Two loose steel bars prop a robot's lift during repairs. They must stay with the machine, hanging upright on the flat side of its steel column.

- Bars: 25 mm diameter, 400 and 340 mm long, 1.6 and 1.4 kg. Each has a head 36 mm across and 12 mm thick.
- Two of these parts hold them, one 250 mm below the other.
- The column turns at up to 90°/s and stops hard.
- A fitter lifts the bars out by hand, upward, wearing gloves.
- The column wall is 6 mm mild steel and is painted after welding.
- 120 a year.

Gravity can do the holding: a headed bar dropped through a hole needs no clip. Each rack is a 6 mm S235 plate standing out from the column, laser-cut, welded along its 100 mm edge and painted with the column.

The two holes are 26 mm, which gives the 25 mm bars 1 mm of play. They are 50 mm apart, so the 36 mm heads keep 14 mm between them. That is too narrow for a gloved finger, so the fitter pushes a bar up by its lower end, which hangs free under the lower rack, and then grips it below the head. Their centres are 26 mm from the wall, which leaves 8 mm behind each head.

The plate projects 50 mm, with 11 mm of metal outside each hole. The outer corners are rounded to 10 mm because people pass them. That alone would leave the laser-cut edges sharp enough to cut a hand, so along the three free sides, above and below, they are ground back 0.5 mm at 45 degrees before painting. The load is only about 30 N, and the same plate serves above and below: even the short bar reaches well past the lower one.

The part in build123d (millimetres):

```python
"""Bar rack. The service bars hang in two of these, on the column's flat side."""

from build123d import *

def grid(xs, ys):
    return [(x, y) for x in xs for y in ys]


def pair(half, middle=0.0):
    return (middle - half, middle + half)


SKIN_T = 6
SERVICE_D = 26
RACK_L = 100
RACK_W = 50
RACK_HOLES = grid(pair(25), (26,))
PLATE_BREAK = 0.5  # cut edges that a hand meets are ground back at 45 degrees


def holes(d, points):
    with Locations(*points):
        Circle(d / 2, mode=Mode.SUBTRACT)


def span(x0, x1, y0, y1, radius=0.0, mode=Mode.ADD):
    """A rectangle between these edges."""
    with Locations(((x0 + x1) / 2, (y0 + y1) / 2)):
        if radius:
            RectangleRounded(abs(x1 - x0), abs(y1 - y0), radius, mode=mode)
        else:
            Rectangle(abs(x1 - x0), abs(y1 - y0), mode=mode)


with BuildPart() as rack:
    with BuildSketch() as plan:
        span(*pair(RACK_L / 2), 0, RACK_W)
        fillet(plan.vertices().group_by(Axis.Y)[-1], 10)
        holes(SERVICE_D, RACK_HOLES)
    extrude(amount=SKIN_T)
    outlines = [face.outer_wire() for face in rack.faces().filter_by(Axis.Z)]
    chamfer([edge for wire in outlines for edge in wire.edges() if edge.center().Y > 1], PLATE_BREAK)  # all but the welded side

result = rack.part
```
